This half-housing of a 0.72 kV current transformer (60,000 a year, V-0) closes for good on its twin, turned 180° about z, and insulates a live bar from a ring coil at 3 kV. From the base's centre on the joint (x across, y outward, z up), it surrounds bars of 100 x 30, 80 x 50, 70 x 60, 60 x 70 and 50 x 80 mm or 85 mm cable at z 74, a coaxial coil (bore 112.4, outside 133.6, length 29.2) on two 3 mm foam pads squeezed to 1.9, and brass terminals 12.5 x 2.5 x 29 at x ±39.5, top z 143.8, whose M4 screws at y 7.5 reach down to z 135.9. It also carries lids 29 wide on 3.2 mm pins with 2.4 flats (x ±48.8, z 152.2, ends y 16.5), latched by 0.9 mm radius beads at x ±31, z 144.5; 6 mm² wires; sealing wire; foot pockets 13.5 x 2 x 8 at x ±60.5, z 3.8; and 500 N upward from an M5 thin nut at x −10, 0 or 10, y 22.6, z 134.7.

The shell must insulate, locate and carry load, and fit its own twin. Flame-retardant polycarbonate, injection moulded along y, gives 2 mm walls (3.8 mm at the terminals' ends, where the face may sink) with the rooms open along the pull. Only the screw seats are undercut, by about 0.23 mm a side. That is 9% of their 5.2 mm width, and rigid polycarbonate strips over only about 2%, so they won't come off a plain cavity: the mould needs a slide with three 5.2 mm pins that draw upward by more than 8 mm before it opens.

- **Joint:** a lip on the right and a rebate on the left match after the half turn. They lap 1.5 mm deep, and a small ridge starts the ultrasonic weld. Two 3 mm pins on each half line them up first.
- **Window:** steps 1 mm over each bar stop it sliding sideways.
- **Coil:** four ribs end 0.6 mm inside its bore.
- **Clamp:** three T-slots between four gussets take the nut. The wall behind is 1.2 mm thicker. The nut bears on about 21 mm², or 24 MPa, so some preload will creep away.
- **Terminals:** grooves with 0.35 mm play at the joint narrow to 0.1 mm at the ends. Funnelled 10 x 5 mm ports guide the wires.
- **Lids:** keyholes with 2.2 mm throats click over the 2.4 mm flats.

CAD program (build123d, mm):

```python
"""Case shell. It lies on the -y side of the joint, so outward is -y here."""

from math import cos, hypot, radians, sin, tan
from build123d import *

WIDTH, HEIGHT, DEPTH, HEAD_W = 140, 155, 37, 104
SHOULDER_Z, SHOULDER_ANGLE = 111.5, 45
NECK_Z = SHOULDER_Z + (WIDTH - HEAD_W) / 2 / tan(radians(SHOULDER_ANGLE))
CORNER_R, EDGE_R = 2.5, 2
DRAFT, SMALL_DRAFT = 1, 0.5
WALL, FLOOR_R, LAP_W, LAP_H, LAP_PLAY = 2, 0.6, 1, 1.5, 0.1
DIRECTOR_W, DIRECTOR_H, DIRECTOR_FLANK = 0.5, 0.3, 35  # the ridge that starts the weld
PILOTS, PILOT_D, PILOT_L = [(45, 132), (63, 22)], 3, 5  # pins that line the shells up before the lips meet
FACE_Y = DEPTH / 2
FLOOR_Y = FACE_Y - WALL
JOINT, FACE, FLOOR = Plane.XZ, Plane.XZ.offset(FACE_Y), Plane.XZ.offset(FLOOR_Y)
AXIS_Z = 74
WINDOW_D = 86
WINDOW_STEPS = [(101, 31), (81, 51), (71, 61), (61, 71), (51, 81)]
STEP_R, WINDOW_EDGE_R = 1.2, 0.8
OCTAGON_AF, GROOVE_W, GROOVE_DEEP = 107, 3, 0.3
BANDS, BAND_PITCH, PANEL_DEEP, RELIEF_Y = 5, 18.4, 0.1, 10
FOOT_PITCH, FOOT_Z, FOOT_W, FOOT_H = 121, 3.8, 13.5, 2
FOOT_DEEP = 8
PIP_PITCH, PIP_W, PIP_H, PIP_Z = 90, 2, 1.2, 1.2
OVER_BRACKETS, BRACKET_W, BRACKET_Z, BRACKET_H = 53, 32, 131, 8
BRACKET_OUT = (OVER_BRACKETS - DEPTH) / 2
GUSSET_T, GUSSET_H, BRACKET_R = 2.5, 7.5, 0.6
SLOT_PITCH, SLOT_R, NUT_Z, NUT_SLOT_H = 10, 0.4, 134.7, 3
SLOT_W, NUT_SLOT_W, SCREW_SEAT_D = 4.7, 8.2, 5.2
BACKING_W, BACKING_T = 48, 1.2  # the wall is thicker behind the bracket
CLAMP_Y = 22.6
TERMINAL_X, PORT_Z, PORT_W, PORT_H, PORT_R, FUNNEL = 39.5, 146.5, 10, 5, 1, 2
SEAL_X, SEAL_Z, SEAL_W, SEAL_H = 33, 152, 2, 2.5
FLUTE_X, FLUTE_Z, FLUTE_R, FLUTE_FLARE, FLUTE_EDGE_R, WEB_T, WEB_HOLE_D = 49, 141.3, 1.9, 15, 0.4, 2, 2.6
CHEEK_Y, LEDGE_X, LEDGE_Z = 14.7, 29.4, 153.6
RECESS_Z = LEDGE_Z - CHEEK_Y * tan(radians(SMALL_DRAFT))
NAIL_X, NAIL_Y = 27.5, 7
HINGE_BAY_X, HINGE_BAY_Z, HINGE_BAY_R = 46.1, 145, 4.5
PIVOT_X, PIVOT_Z, PIVOT_L, PIVOT_MOUTH = 48.8, 152.2, 2, 3.2
PIVOT_D = 3.2
PIVOT_THROAT = 2.2
PLAY = 0.2
SEAT_W, RAIL_GAP, SHELF_Z, PARTITION_Z = 11, 8, 150.6, 149
CREST_X, CATCH_Z, CATCH_R, CATCH_RAMP, POCKET_X, POCKET_Z = 30.6, 145.6, 0.6, 40, 32, 143
CATCH_X = CREST_X - CATCH_R + CATCH_R / cos(radians(CATCH_RAMP))  # where the ramps would meet
TONGUE_X = 31
BRIDGE_Z = 143.8
BRIDGE_W = 12.5
BRIDGE_T = 2.5
BRIDGE_PLAY = 0.35  # at the grooves' mouths; their draft leaves 0.1 at the ends
CORE_R = 61.5
CORE_BUILD = 6.2
WRAP_T = 0.3
WINDING_T = 1.7
TAPE_T = 0.2
COIL_SKIN = WRAP_T + WINDING_T + TAPE_T
RIB_ANGLES, RIB_T, RIB_H, COIL_PLAY = (70, 110, 250, 290), 1.2, 9, 0.6


def span(x0, z0, x1, z1, mode=Mode.ADD):
    """A rectangle between two corners, in the open sketch."""
    with Locations(((x0 + x1) / 2, (z0 + z1) / 2)):
        Rectangle(abs(x1 - x0), abs(z1 - z0), mode=mode)


def drafted(sketch, plane, depth, angle):
    """Prisms on a plane that narrow away from it (widen, at a negative angle)."""
    prisms = []
    for region in sketch.faces():
        with BuildPart() as prism:
            extrude(plane * region, depth, dir=plane.z_dir)
            sides = [f for f in faces() if abs(f.normal_at().dot(plane.z_dir)) < 0.5]
            draft(sides, plane, angle if depth > 0 else -angle)
        prisms.append(prism.part)
    return prisms


def outline(inset=0):
    """Body, sloping shoulders and terminal head."""
    with BuildSketch() as sketch:
        half = [(WIDTH / 2, 0), (WIDTH / 2, SHOULDER_Z), (HEAD_W / 2, NECK_Z), (HEAD_W / 2, HEIGHT)]
        Polygon(*half, *[(-x, z) for x, z in reversed(half)], align=None)
        fillet(vertices(), CORNER_R)
        if inset:
            offset(amount=-inset)
    return sketch.sketch


def window(outset=0):
    """The stepped window, or its outline grown by an outset."""
    with BuildSketch() as sketch, Locations((0, AXIS_Z)):
        Circle(WINDOW_D / 2 + outset)
        for w, h in WINDOW_STEPS:
            if outset:
                RectangleRounded(w + 2 * outset, h + 2 * outset, outset)
            else:
                Rectangle(w, h)
        if not outset:
            fillet([v for v in vertices() if hypot(v.X, v.Y - AXIS_Z) < WINDOW_D / 2 + STEP_R], STEP_R)
    return sketch.sketch


def case_block(inset=0):
    """Half the case as a solid, or what lies an inset under its skin."""
    with BuildPart() as block:
        add(drafted(outline(inset), JOINT, FACE_Y - inset, DRAFT))
        fillet(faces().sort_by(Axis.Y)[0].edges(), EDGE_R - inset)
    return block.part


def relief(pattern, deep):
    """The skin that a sunk pattern takes off the face and round its edges."""
    with BuildPart() as skin:
        with BuildSketch(JOINT.offset(RELIEF_Y)):
            add(pattern)
        extrude(amount=FACE_Y)
        add(case_block(deep), mode=Mode.SUBTRACT)
    return skin.part


def flutes():
    """The flared groove in each end of the head."""
    apex = FLUTE_X - FLUTE_R / sin(radians(FLUTE_FLARE))
    end = HEAD_W / 2 + WALL
    half = (end - apex) * tan(radians(FLUTE_FLARE))
    with BuildSketch() as sketch:
        Polygon((apex, FLUTE_Z), (end, FLUTE_Z - half), (end, FLUTE_Z + half), align=None)
        fillet(vertices().sort_by(Axis.X)[0], FLUTE_R)
        mirror(about=Plane.YZ)
    return sketch.sketch


def wells():
    """Hinge bay, cover recess, terminal well, the grooves for the bridge and the snap's pocket."""
    ramp, roof = tan(radians(CATCH_RAMP)), LEDGE_Z - WALL
    with BuildSketch() as pocket:  # its inner wall is the catch, ramped both ways
        Polygon((NAIL_X, roof), (NAIL_X, CATCH_Z + (CATCH_X - NAIL_X) / ramp), (CATCH_X, CATCH_Z),
                (CATCH_X - (CATCH_Z - POCKET_Z) * ramp, POCKET_Z), (POCKET_X, POCKET_Z), (POCKET_X, SHELF_Z - WALL),
                (LEDGE_X, roof), align=None)
        fillet(vertices().sort_by_distance((CATCH_X, CATCH_Z))[0], CATCH_R)
    with BuildSketch() as sketch:
        span(HINGE_BAY_X, HINGE_BAY_Z, HEAD_W / 2 + WALL, HEIGHT + WALL)
        fillet(vertices().sort_by_distance((0, 0))[0], HINGE_BAY_R)
        span(LEDGE_X, RECESS_Z, PIVOT_X, HEIGHT + WALL)
        span(TERMINAL_X - SEAT_W / 2, BRIDGE_Z, TERMINAL_X + SEAT_W / 2, HEIGHT)
        span(POCKET_X, SHELF_Z, TERMINAL_X, HEIGHT)  # the sealing wire runs on this shelf
        span(TERMINAL_X, PARTITION_Z, PIVOT_X, HEIGHT)
        add(pocket.sketch)
        with Locations((TERMINAL_X, BRIDGE_Z - BRIDGE_T / 2)):
            Rectangle(BRIDGE_W + BRIDGE_PLAY, BRIDGE_T + BRIDGE_PLAY)
        mirror(about=Plane.YZ)
    return sketch.sketch


def lap(side, play, reach):
    """The inner half of both rims, on one side: a lip on the right, its rebate on the left."""
    with BuildSketch() as tunnel:
        add(window(reach))
        add(window(WALL - LAP_W + play), mode=Mode.SUBTRACT)
    with BuildSketch() as sketch:
        add(outline(WALL - LAP_W + play))
        add(outline(reach), mode=Mode.SUBTRACT)
        add(tunnel.sketch)
        span(side * 2 * play, 0, side * WIDTH, HEIGHT, Mode.INTERSECT)
        span(side * (NAIL_X - 2 * WALL - play), BRACKET_Z + WALL - play, side * WIDTH, HEIGHT, Mode.SUBTRACT)
    return sketch.sketch


def shell_hollows():
    """All of a shell's rooms that open towards the other shell."""
    with BuildSketch() as coil_room:
        add(outline(WALL + 2 * FLOOR_R))
        offset(amount=2 * FLOOR_R)
    with BuildSketch() as nail_notches:
        Polygon((NAIL_X, HEIGHT + WALL), (NAIL_X, SHELF_Z), (SEAL_X, CATCH_Z), (SEAL_X, HEIGHT + WALL), align=None)
        span(TONGUE_X, POCKET_Z, TERMINAL_X, HEIGHT)  # room for the tongue to bend
        mirror(about=Plane.YZ)
    with BuildSketch() as head_walls:
        add([wells(), nail_notches.sketch, flutes()])
        offset(amount=WALL)
    with BuildSketch() as terminal_rooms:
        add(wells())
        with Locations((-TERMINAL_X, BRIDGE_Z), (TERMINAL_X, BRIDGE_Z)):
            Rectangle(RAIL_GAP, BRIDGE_T + 2 * WALL, align=(Align.CENTER, Align.MAX))
    with BuildSketch() as pivot_seats:  # keyholes: the upright cover's flats click through the throats
        with Locations((PIVOT_X, PIVOT_Z)):
            seat_r, rise = (PIVOT_D + PLAY) / 2, HEIGHT - PIVOT_Z
            Circle(seat_r)
            half = [(PIVOT_THROAT / 2, 0), (PIVOT_THROAT / 2, seat_r), (PIVOT_MOUTH / 2, rise)]
            Polygon(*half, *[(-x, z) for x, z in reversed(half)], align=None)
        mirror(about=Plane.YZ)
    with BuildSketch() as sockets, Locations([(-x, z) for x, z in PILOTS]):
        Circle(PILOT_D / 2 + LAP_PLAY)
    with BuildSketch() as pilot_bosses:
        with Locations(PILOTS):
            Circle(PILOT_D / 2)
            span(0, -RIB_T / 2, 2 * PILOT_D, RIB_T / 2)
        mirror(about=Plane.YZ)
        with Locations([(-x, z) for x, z in PILOTS]):
            Circle(PILOT_D / 2 + LAP_PLAY + RIB_T)
    with BuildSketch() as ribs:  # they catch the coil in a knock
        for angle in RIB_ANGLES:
            with Locations(Location((0, AXIS_Z), angle)):
                span(WINDOW_D / 2, -RIB_T / 2, CORE_R - CORE_BUILD / 2 - COIL_SKIN - COIL_PLAY, RIB_T / 2)
    with BuildSketch() as foot_boxes:
        span((FOOT_PITCH - FOOT_W) / 2 - WALL, 0, WIDTH / 2, FOOT_Z + FOOT_H / 2 + WALL)
        mirror(about=Plane.YZ)
    with BuildPart() as hollows:
        add(drafted(coil_room.sketch, JOINT, FLOOR_Y, DRAFT))
        add(drafted(window(WALL), JOINT, FLOOR_Y, -DRAFT), mode=Mode.SUBTRACT)
        fillet(faces().sort_by(Axis.Y)[0].edges(), FLOOR_R)
        add(drafted(head_walls.sketch, JOINT, FLOOR_Y, -SMALL_DRAFT), mode=Mode.SUBTRACT)
        add(drafted(ribs.sketch, FLOOR, -RIB_H, SMALL_DRAFT), mode=Mode.SUBTRACT)
        add(drafted(foot_boxes.sketch, FLOOR, -FOOT_DEEP, DRAFT), mode=Mode.SUBTRACT)
        add(drafted(pilot_bosses.sketch, JOINT, FLOOR_Y, -SMALL_DRAFT), mode=Mode.SUBTRACT)
        add(drafted(sockets.sketch, JOINT, FLOOR_Y, SMALL_DRAFT))
        with BuildSketch(FLOOR):
            span(-BACKING_W / 2, AXIS_Z, BACKING_W / 2, HEIGHT + WALL)
        extrude(amount=-BACKING_T, taper=60, mode=Mode.SUBTRACT)
        add(drafted(terminal_rooms.sketch, JOINT, CHEEK_Y, SMALL_DRAFT))
        add(drafted(nail_notches.sketch, JOINT, NAIL_Y, SMALL_DRAFT))
        extrude(JOINT.offset(CHEEK_Y) * pivot_seats.sketch, PIVOT_L, dir=JOINT.z_dir)
        extrude(JOINT * lap(-1, 0, WALL + LAP_W), LAP_H, dir=JOINT.z_dir)
    return hollows.part


def bracket():
    """Takes the clamp nut's thrust into the face."""
    top, front = BRACKET_Z + BRACKET_H, OVER_BRACKETS / 2
    with BuildSketch() as comb:
        span(0, BRACKET_Z, BRACKET_W / 2, top)
        with Locations((SLOT_PITCH / 2, top), ((BRACKET_W - GUSSET_T) / 2, top)):
            Rectangle(GUSSET_T, GUSSET_H, align=(Align.CENTER, Align.MIN))
        mirror(about=Plane.YZ)
        with Locations((0, NUT_Z)), GridLocations(SLOT_PITCH, 0, 3, 1):
            Rectangle(NUT_SLOT_W, NUT_SLOT_H, mode=Mode.SUBTRACT)
    with BuildPart() as part:
        add(drafted(comb.sketch, FACE, BRACKET_OUT, SMALL_DRAFT))
        with BuildSketch(Plane.YZ):
            Polygon((-front, top), (-FACE_Y, top + GUSSET_H), (-front, top + GUSSET_H), align=None)
        extrude(amount=BRACKET_W, both=True, mode=Mode.SUBTRACT)
        rim = [e for e in edges() if abs(e.center().X) > BRACKET_W / 2 - PLAY or e.center().Z < BRACKET_Z + PLAY]
        fillet([e for e in rim if e.center().Y < -FACE_Y - PLAY], BRACKET_R)
        with BuildSketch(Plane.XY.offset(BRACKET_Z)):
            with Locations((0, -CLAMP_Y)), GridLocations(SLOT_PITCH, 0, 3, 1):
                Circle(SCREW_SEAT_D / 2)
                mouth = SLOT_W + 2 * BRACKET_OUT * tan(radians(DRAFT))
                Trapezoid(mouth, BRACKET_OUT, 90 - DRAFT, align=(Align.CENTER, Align.MAX))
            span(-BRACKET_W, -front, BRACKET_W, -front - BRACKET_OUT)
            fillet(vertices().group_by(Axis.Y)[1], SLOT_R)  # rounded mouths
        extrude(amount=BRACKET_H, mode=Mode.SUBTRACT)
    return part.part


def octagon(apothem, mode=Mode.ADD):
    RegularPolygon(apothem, 8, major_radius=False, rotation=22.5, mode=mode)


inner, outer = OCTAGON_AF / 2, OCTAGON_AF / 2 + GROOVE_W
with BuildSketch() as grooves, Locations((0, AXIS_Z)):
    octagon(outer)
    with GridLocations(0, inner + outer, 1, 2):
        Rectangle(2 * WIDTH, GROOVE_W)
    octagon(inner, Mode.SUBTRACT)
with BuildSketch() as panels, Locations((0, AXIS_Z)):
    Rectangle(2 * WIDTH, OCTAGON_AF)
    octagon(outer, Mode.SUBTRACT)
    with GridLocations(0, BAND_PITCH, 1, BANDS):
        Rectangle(2 * WIDTH, GROOVE_W, mode=Mode.SUBTRACT)
with BuildSketch() as openings:
    with Locations((TERMINAL_X, PORT_Z)):
        RectangleRounded(PORT_W, PORT_H, PORT_R)
    with Locations((SEAL_X, SEAL_Z)):
        Rectangle(SEAL_W, SEAL_H)
    mirror(about=Plane.YZ)
with BuildPart() as shell:
    add(case_block())
    add(drafted(window(), JOINT, FACE_Y, -DRAFT), mode=Mode.SUBTRACT)
    fillet(faces().sort_by(Axis.Y)[0].inner_wires()[0].edges(), WINDOW_EDGE_R)
    add(relief(grooves.sketch, GROOVE_DEEP), mode=Mode.SUBTRACT)
    add(relief(panels.sketch, PANEL_DEEP), mode=Mode.SUBTRACT)
    add(shell_hollows(), mode=Mode.SUBTRACT)
    # The lip and its energy director, drawn into the rebate that it melts into
    extrude(JOINT * lap(1, LAP_PLAY, WALL), LAP_H, dir=-JOINT.z_dir)
    land = (LAP_W - LAP_PLAY - DIRECTOR_W) / 2
    add(drafted(lap(1, LAP_PLAY + land, WALL - land), JOINT.offset(-LAP_H), -DIRECTOR_H, DIRECTOR_FLANK))
    with BuildSketch(JOINT), Locations(PILOTS):
        Circle(PILOT_D / 2)
    extrude(amount=-PILOT_L, taper=SMALL_DRAFT)
    chamfer(edges().group_by(Axis.Y)[-1], PILOT_D / 4)
    # Wire ports with their funnels, and openings for the sealing wire
    add(drafted(openings.sketch, FACE, CHEEK_Y - FACE_Y, DRAFT), mode=Mode.SUBTRACT)
    with BuildSketch(FACE), Locations((-TERMINAL_X, PORT_Z), (TERMINAL_X, PORT_Z)):
        RectangleRounded(PORT_W + 2 * FUNNEL, PORT_H + 2 * FUNNEL, PORT_R + FUNNEL)
    extrude(amount=-FUNNEL - PLAY, taper=45, mode=Mode.SUBTRACT)
    # Flutes, which leave a pierced web
    add(drafted(flutes(), JOINT.offset(WEB_T), FACE_Y, -SMALL_DRAFT), mode=Mode.SUBTRACT)
    fillet([e for e in edges(Select.NEW) if e.center().Y < -WEB_T - PLAY], FLUTE_EDGE_R)
    with BuildSketch(JOINT), Locations((-FLUTE_X, FLUTE_Z), (FLUTE_X, FLUTE_Z)):
        Circle(WEB_HOLE_D / 2)
    extrude(amount=WEB_T, mode=Mode.SUBTRACT)
    # Foot pockets and pips
    with BuildSketch(FACE), Locations((0, FOOT_Z)), GridLocations(FOOT_PITCH, 0, 2, 1):
        Rectangle(FOOT_W, FOOT_H)
    extrude(amount=-FOOT_DEEP, taper=DRAFT, mode=Mode.SUBTRACT)
    with BuildSketch(FACE), Locations((0, PIP_Z)), GridLocations(PIP_PITCH, 0, 2, 1):
        Rectangle(PIP_W, PIP_H)
    extrude(amount=-EDGE_R)
    # The bracket, and a notch behind each slot for the nut's corner
    with BuildSketch(Plane.XY.offset(NUT_Z)), Locations((0, -CLAMP_Y)), GridLocations(SLOT_PITCH, 0, 3, 1):
        RegularPolygon(NUT_SLOT_W / 2, 6, major_radius=False, rotation=90)
    extrude(amount=NUT_SLOT_H / 2, both=True, mode=Mode.SUBTRACT)
    add(bracket())

result = shell.part
```
